- Main housing of a tethered sewer crawler. It holds both drives and the electronics, and its weight gives the tyres grip.
- Datum: middle of the crawler, on the axle line, 75 mm above the floor. Keep 40 mm of ground clearance.
- Each side: shafts at 0 and ±112.5 mm along, in 21 x 5 mm bearings whose inner faces stand 29.5 mm from the middle. 8 mm idler pins at ±37.5 and ±75 mm. The gears have a tip radius of 20.25 mm and need the room from 34 to 44 mm out.
- Two gearmotors, 32 x 100 mm, lie lengthwise, 9 mm off the middle, with their faces 36 mm from it.
- Circuit board above them: 69.6 x 128 mm.
- Tail: four M6 screws, ±22 mm across, 0 and 30 mm up. Worst screw pull 5.3 kN. Its wires come in through a 14 x 3 mm spigot, 21 mm up in the middle, with an O-ring round it.
- Converter, 58 x 37 x 13 mm: on the bay's left wall, its middle 56.25 mm to the rear and 2.5 mm up, held by four M3 screws.
- Lid and two side covers: 4 mm plates, each with 16 M4 screws and an O-ring of 2 mm cord.
- Front plate: two M5 screws, ±17 mm across, 9 mm up. Gas fill valve: M8, in the middle of the rear wall, 16 mm down.
- Tyres begin 59.5 mm out.
- Sewage, 1 bar either way.
- 40 a year.

The body must be heavy, gas-tight and at home in sewage. Brass C360 does all three uncoated if it is rinsed after use, and about 0.6 litre of it weighs 5 kg. At 40 a year it is milled from a block, since a casting would need a pattern and might be porous.

The block is 96 x 316 x 67 mm and ends 28 mm below the axles, which leaves 47 mm of clearance. A bay 57 mm wide takes the motors end to end. Its 9 mm corners let a stout cutter reach 63 mm down. Above, it widens to 70.4 mm and leaves ledges for the board.

The floor is 4 mm thick: at 1 bar it bends with 0.5 x 0.1 x (57/4)² = 10 MPa. Walls of 5.5 mm part the bay from the gear pockets and hold the bearings and pins. Ribs stand under the motor brackets.

The end walls are 13 mm thick, so the tail's M6 threads get 9.5 mm of depth and stay blind, with no way for water.

The model, in build123d:

```python
"""Body. The origin is on the floor, 75 below the brief's datum; x is the crawler's left, it faces -y, z is up."""

from math import atan2, cos, hypot, sin
from build123d import *

PRESS = 0.02
SLIP = 0.02
LEAD_IN = 0.4
PITCH = {2: 0.4, 2.5: 0.45, 3: 0.5, 4: 0.7, 5: 0.8, 6: 1, 8: 1.25}
CLEAR = {2: 2.4, 2.5: 2.9, 3: 3.4, 4: 4.5, 5: 5.5, 6: 6.6}
SINK = 2.24  # ISO 10642 head, in thread diameters
GROOVE = {1: (1.4, 0.75), 1.5: (2.1, 1.15), 2: (2.7, 1.55)}  # O-ring cord: width and depth of its groove
BEARINGS = {"Thrust": (8, 22, 11), "6701": (12, 18, 4), "6707": (35, 44, 5), "6800": (10, 19, 5), "6801": (12, 21, 5), "6901": (12, 24, 6), "6804": (20, 32, 7), "6805": (25, 37, 7)}
SEATS = {size: d + SLIP for size, (_, d, _) in BEARINGS.items()}  # G7: only the inner rings, which turn, are pressed
AXLE_Z, WHEELBASE = 75, 225
BODY_W, BODY_L, BODY_BOTTOM, BODY_TOP, BODY_EDGE = 96, 316, 47, 114, 2
BAY_W, BAY_L, BAY_FLOOR, BAY_R = 57, 290, 51, 9  # motor bay
LOFT_W, LEDGE_Z = 70.4, 100  # its wider top, where the board lies
WALL_X, COVER_X, SEAT_X = 34, 44, 29.5  # floor and mouth of the gear pockets, shoulder of the inner bearings
COVER_L, COVER_TOP = 286, 103
LID_RING = (76, 298, 12)  # width, length and corner of the lid's O-ring
LID_SCREWS = [(x, y) for x in (42.3, -42.3) for y in range(-147, 148, 42)]
FRONT_SCREWS, PORT_RING_D = [(17, 84), (-17, 84)], 19.5
TAIL_WAY_D = 10
TAIL_WAY_Z = 96
TAIL_SPIGOT, TAIL_TAP = (14, 3), (6, 9.5)
TAIL_SCREWS = [(x, z) for x in (22, -22) for z in (75, 105)]
VALVE_Z = 59  # fill valve
GEAR_M = 1.5
GEAR_Z = 25
GEAR_STEP = GEAR_M * GEAR_Z
AXLE_YS = (-WHEELBASE / 2, WHEELBASE / 2)
IDLER_YS = (-2 * GEAR_STEP, -GEAR_STEP, GEAR_STEP, 2 * GEAR_STEP)
POCKET_R, COVER_RING_R, CUSP_Z = 21.25, 23.6, 22.5
COVER_SCREWS = [((k + 0.5) * GEAR_STEP, z) for k in range(-3, 3) for z in (CUSP_Z, -CUSP_Z)] + [(y, z) for y in (136.5, -136.5) for z in (17, -17)]
PIN_D = 8
BRACKET_Y = 36
RIB_T = 8
RIB_Z = 58
BRACKET_SCREW_ZS = (13.5, -13.5)
BRACKET_SCREWS = [(RIB_T / 2 - BRACKET_Y, z) for z in BRACKET_SCREW_ZS]
CONVERTER_AT = (1.5 * GEAR_STEP, 2.5)
CONVERTER_HOLES = [(y, z) for y in (23.6, -23.6) for z in (13.1, -13.1)]
CONVERTER_SCREWS = [(CONVERTER_AT[0] + y, CONVERTER_AT[1] + z) for y, z in CONVERTER_HOLES]
BODY_BOARD_SCREWS = [(x, y) for x in (31.4, -31.4) for y in (1.5 * GEAR_STEP, -1.5 * GEAR_STEP)]
DOWN = (Align.CENTER, Align.CENTER, Align.MAX)


def top(z):
    """A face that looks up; its points are (x, y)."""
    return Plane.XY.offset(z)


def front(y):
    """A face that looks toward -y; its points are (x, z)."""
    return Plane.XZ.offset(-y)


def polar(r, angle):
    return r * cos(angle), r * sin(angle)


def mouths(plane, points, back):
    return [plane.location * Pos(*p) * Rot(180 * back, 0, 0) for p in points]


def drill(plane, points, d, depth, back=False, lead_in=0):
    """Holes into the face (back: into a face that looks the other way)."""
    with Locations(*mouths(plane, points, back)):
        Cylinder(d / 2, depth, align=DOWN, mode=Mode.SUBTRACT)
        if lead_in:
            Cone(d / 2, d / 2 + lead_in, lead_in, align=DOWN, mode=Mode.SUBTRACT)


def tap(plane, points, m, depth, back=False, pitch=None, spare=2.5):
    """Blind threads, drilled so many pitches deeper."""
    pitch = pitch or PITCH[m]
    drill(plane, points, m, depth, back)
    drill(plane, points, m - pitch, depth + spare * pitch, back)


def countersink(plane, points, m, through, back=False):
    drill(plane, points, CLEAR[m], through, back, lead_in=(SINK * m - CLEAR[m]) / 2)


def cut(plane, sketch, depth):
    """A pocket of that outline; a negative depth goes the way the face looks."""
    extrude(plane * sketch, amount=depth, dir=-plane.z_dir, mode=Mode.SUBTRACT)


def pad(plane, sketch, height):
    extrude(plane * sketch, amount=height, dir=plane.z_dir)


def outline(points):
    """A polygon; a third number rounds that corner."""
    with BuildSketch() as s:
        Polygon(*[p[:2] for p in points], align=None)
        for x, y, r in (p for p in points if len(p) == 3):
            fillet(s.vertices().sort_by_distance((x, y, 0))[0], r)
    return s.sketch


def rounded(w, l, r, at=(0, 0)):
    with BuildSketch() as s:
        with Locations(at):
            RectangleRounded(w, l, r)
    return s.sketch


def disc(d, bore=0, at=(0, 0)):
    with BuildSketch() as s:
        with Locations(at):
            Circle(d / 2)
            if bore:
                Circle(bore / 2, mode=Mode.SUBTRACT)
    return s.sketch


def ring_groove(plane, d, at=(0, 0), back=False, depth=GROOVE[1.5][1]):
    """The groove of an O-ring of 1.5 cord, d across its middle."""
    width = GROOVE[1.5][0]
    cut(plane, disc(d + width, d - width, at), -depth if back else depth)


def frame_groove(size, cord):
    """The groove of an O-ring that runs round a rectangle (width, length, corner)."""
    (w, l, r), width = size, GROOVE[cord][0]
    return rounded(w + width, l + width, r + width / 2) - rounded(w - width, l - width, r - width / 2)


def scallops(r):
    """An outline that keeps r from the axes of a side's seven gears and dips round the screws between them."""
    angle, dip = atan2(CUSP_Z, GEAR_STEP / 2), hypot(CUSP_Z, GEAR_STEP / 2) - r
    dx, dy = polar(r, angle)
    with BuildSketch() as s:
        with BuildLine():
            for way in (1, -1):
                ThreePointArc((way * (3 * GEAR_STEP - dx), dy), (way * (3 * GEAR_STEP + r), 0), (way * (3 * GEAR_STEP - dx), -dy))
                for x in (k * GEAR_STEP for k in range(-3, 3)):
                    ThreePointArc((x + dx, way * dy), (x + GEAR_STEP / 2, way * (CUSP_Z - dip)), (x + GEAR_STEP - dx, way * dy))
                for x in (k * GEAR_STEP for k in range(-2, 3)):
                    ThreePointArc((x - dx, way * dy), (x, way * r), (x + dx, way * dy))
        make_face()
    return s.sketch


END_Y = BODY_L / 2

with BuildPart() as p:
    pad(top(BODY_BOTTOM), rounded(BODY_W, BODY_L, 5), BODY_TOP - BODY_BOTTOM)
    chamfer(p.edges().group_by(Axis.Z)[-1], BODY_EDGE)
    # Motor bay, with a rib under each motor bracket
    cut(top(BODY_TOP), rounded(LOFT_W, BAY_L, BAY_R), BODY_TOP - LEDGE_Z)
    cut(top(LEDGE_Z), rounded(BAY_W, BAY_L, BAY_R), LEDGE_Z - RIB_Z)
    cut(top(RIB_Z), rounded(BAY_W, 2 * (BRACKET_Y - RIB_T), BAY_R), RIB_Z - BAY_FLOOR)
    for way in (1, -1):
        cut(top(RIB_Z), rounded(BAY_W, BAY_L / 2 - BRACKET_Y, BAY_R, (0, way * (BAY_L / 2 + BRACKET_Y) / 2)), RIB_Z - BAY_FLOOR)
    cut(top(BODY_TOP), frame_groove(LID_RING, 2), GROOVE[2][1])
    tap(top(BODY_TOP), LID_SCREWS, 4, 7.3)
    tap(top(LEDGE_Z), BODY_BOARD_SCREWS, 2.5, 5)
    # Each side: the cover's rebate, the gear pocket and its seal, bearing seats and dowel holes
    for way in (1, -1):
        face = lambda x: Plane((way * x, 0, AXLE_Z), x_dir=(0, way, 0), z_dir=(way, 0, 0))
        rise, half = COVER_TOP - AXLE_Z + 0.2, COVER_L / 2 + 0.2
        cut(face(BODY_W / 2), outline([(-half, -40), (half, -40), (half, rise, 7.2), (-half, rise, 7.2)]), BODY_W / 2 - COVER_X)
        cut(face(COVER_X), scallops(POCKET_R), COVER_X - WALL_X)
        cut(face(COVER_X), scallops(COVER_RING_R + GROOVE[2][0] / 2) - scallops(COVER_RING_R - GROOVE[2][0] / 2), GROOVE[2][1])
        shafts = [(y, 0) for y in (*AXLE_YS, 0)]
        drill(face(WALL_X), shafts, SEATS["6801"], WALL_X - SEAT_X, lead_in=LEAD_IN)
        drill(face(WALL_X), shafts, 18, WALL_X - BAY_W / 2)
        drill(face(WALL_X), [(y, 0) for y in IDLER_YS], PIN_D - PRESS, WALL_X - BAY_W / 2)
        countersink(face(WALL_X), BRACKET_SCREWS + CONVERTER_SCREWS * (way > 0), 3, WALL_X - BAY_W / 2)
        tap(face(COVER_X), COVER_SCREWS, 4, 7.3)
    tap(front(-END_Y), FRONT_SCREWS, 5, 8.5)
    # Rear: the tether's way and the fill valve
    drill(front(END_Y), [(0, TAIL_WAY_Z)], TAIL_WAY_D, END_Y - BAY_L / 2, back=True)
    ring_groove(front(END_Y), PORT_RING_D, (0, TAIL_WAY_Z), back=True)
    drill(front(END_Y), [(0, TAIL_WAY_Z)], TAIL_SPIGOT[0], TAIL_SPIGOT[1] + 0.2, back=True, lead_in=0.3)
    tap(front(END_Y), TAIL_SCREWS, *TAIL_TAP, back=True, spare=1.6)
    drill(front(END_Y), [(0, VALVE_Z)], 8, END_Y - BAY_L / 2, back=True)

result = p.part
```
